Where a bath mixer's connection enters the tiles, a cover has to hide the hole and the offset fitting inside it.

- It runs by hand along a G3/4 male thread until it meets the tiles.
- The union nut on that thread ends 20.3 to 29 mm from the tiles. The thread continues 11.5 mm from there toward the wall.
- The fitting's offset begins 14.5 mm from the nut's end, so it stands partly or wholly in front of the tiles. It reaches 20.5 mm from the thread's axis.
- The hole and fitting reach up to 25 mm from the thread's axis.
- The next cover sits 150 mm away.
- It carries no load beyond hand tightening, about 3 N m.
- It is in full view, splashed and wiped with bathroom cleaners.
- Light weight matters, since the mixer has a mass limit.
- 60,000 a year.

This is trim, so thin sheet is enough: 1 mm stainless 304, blanked, drawn, polished and chromed, about 37 g. At 60,000 a year the press tools pay.

The cup is 65 mm across, which covers the 50 mm circle with room to spare, and 20 mm deep, so its face just clears the nut at the nearest position. A cone runs from the 31 mm face to a straight 6.5 mm rim.

One sheet thickness would hold less than one turn of thread. The middle is therefore drawn inward as a collar 4.5 mm long, which holds about two turns of G3/4. With the nut 29 mm from the tiles, the thread reaches only 2.5 mm into the collar, a little over one turn, and the cone clears the fitting's offset by 0.3 mm to the side. The thread leaves only 0.53 mm of steel beside it; that is acceptable because the cup is only run up by hand.

CAD program (FreeCAD, mm):

```python
"""Wall cup; z = 0 is its face toward the union nut, and its rim meets the tiles at z = 20."""

import math
import FreeCAD as App
import Part
from FreeCAD import Vector

G34 = (26.44, 1.814)
ROSE_D, ROSE_FACE, ROSE_H, ROSE_RIM, ROSE_R = 65, 31, 20, 6.5, 2.4
ROSE_T, ROSE_COLLAR, ROSE_BORE, ROSE_LIP_R = 1, 4.5, 25.5, 1.8


def outline(corners):
    """A face in the XZ plane through corners (u, v) or (u, v, radius); the first corner is sharp."""
    points = [Vector(c[0], 0, c[1]) for c in corners]
    points.append(points[0])
    edges = []
    last = points[0]
    for i in range(1, len(corners)):
        point = points[i]
        if len(corners[i]) == 3:
            radius = corners[i][2]
            back = (points[i - 1] - point).normalize()
            ahead = (points[i + 1] - point).normalize()
            half = back.getAngle(ahead) / 2
            start = point + back * (radius / math.tan(half))
            middle = point + (back + ahead).normalize() * (radius / math.sin(half) - radius)
            end = point + ahead * (radius / math.tan(half))
            edges.append(Part.LineSegment(last, start).toShape())
            edges.append(Part.Arc(start, middle, end).toShape())
            last = end
        else:
            edges.append(Part.LineSegment(last, point).toShape())
            last = point
    edges.append(Part.LineSegment(last, points[0]).toShape())
    return Part.Face(Part.Wire(edges))


def turn(corners):
    """Revolves corners (r, z) about the z axis."""
    return outline(corners).revolve(Vector(0, 0, 0), Vector(0, 0, 1), 360)


def rose_outline(inset):
    """Corners of the wall cup's outer or inner face, from its collar to its rim."""
    slope = math.atan2(ROSE_H - ROSE_RIM, (ROSE_D - ROSE_FACE) / 2)
    knee = (ROSE_D / 2 - inset, ROSE_H - ROSE_RIM + inset * math.tan(math.pi / 4 - slope / 2), ROSE_R - inset)
    collar = [(ROSE_BORE / 2 + inset, ROSE_COLLAR), (ROSE_BORE / 2 + inset, inset, ROSE_LIP_R - inset)]
    return [*collar, (ROSE_FACE / 2 - inset * math.tan(slope / 2), inset, ROSE_R - inset), knee, (ROSE_D / 2 - inset, ROSE_H)]


rose = turn(rose_outline(0) + rose_outline(ROSE_T)[::-1])
# the drawn collar holds two turns of G3/4
rose = rose.cut(Part.makeCylinder(G34[0] / 2, ROSE_COLLAR))

result = rose
Part.show(result)
```
